Design the metal terminal that joins one incoming or outgoing house cable to the wiring inside a 125 A voltage stabiliser. Five sit side by side in a plastic block.
- Pocket in the block: 16.2 wide, 20.2 high, with a stop at the cable end. Measured from that stop, bare metal may reach 32.5 mm.
- The block has openings for two M8 x 16 set screws, 7 and 25 mm from the stop, driven from above. The first clamps the house cable, the second the inside conductor.
- House cable: stranded copper, 25 to 35 mm², bare end up to 8 mm across.
- Inside conductor: a lead with a ferrule 6 mm high or, in two of the five, a flat copper pin 8 wide and 4 thick. The pin's underside lies 3 mm above the pocket's floor.
- Current: up to 132 A continuous, passing from one conductor to the other through this part.
- Indoors, 0 to 40 °C.
- 6,000 a year.

Both conductors are clamped separately, so the terminal itself has to carry 132 A between them. A block of brass with a hole through it does this and holds the threads too. Brass C360 cuts freely, and flat bar of 16 x 20 needs only sawing, drilling, broaching and tapping. It is nickel-plated.

The mouth is 9 x 9, to pass an 8 mm conductor or the 8 mm pin. I broach it square because a flat pin needs a flat sill to bear on across its width. The sill is 3 mm thick, which puts it at the pin's height.

That leaves 20 - 3 - 9 = 8 mm above the mouth for the M8 threads, one full diameter. At a screw hole the section is still 16 x 20 - 9 x 9 - 8 x 8 = 175 mm², so 132 A gives 0.75 A/mm².

At 32 mm long, both screws are 7 mm from their ends. The piece is therefore symmetrical and can go into its pocket either way round.

The part in FreeCAD (millimetres):

```python
"""Terminal tunnel. y = 0 is the middle of its length, with the pocket's stop at y = -16; z = 0 is the pocket's floor."""

import FreeCAD as App
import Part
from FreeCAD import Vector

TUNNEL_W, TUNNEL_L, TUNNEL_H, TUNNEL_R = 16, 32, 20, 1
MOUTH_W, MOUTH_H, MOUTH_SILL, CLAMP_YS = 9, 9, 3, (-9, 9)

tunnel = Part.makeBox(TUNNEL_W, TUNNEL_L, TUNNEL_H, Vector(-TUNNEL_W / 2, -TUNNEL_L / 2, 0))
long_edges = [e for e in tunnel.Edges if abs(e.CenterOfMass.y) < 1e-6]
tunnel = tunnel.makeFillet(TUNNEL_R, long_edges)

mouth = Part.makeBox(MOUTH_W, TUNNEL_L, MOUTH_H, Vector(-MOUTH_W / 2, -TUNNEL_L / 2, MOUTH_SILL))
tunnel = tunnel.cut(mouth)

for y in CLAMP_YS:  # M8
    tunnel = tunnel.cut(Part.makeCylinder(8 / 2, TUNNEL_H / 2, Vector(0, y, TUNNEL_H / 2)))

result = tunnel
Part.show(result)
```
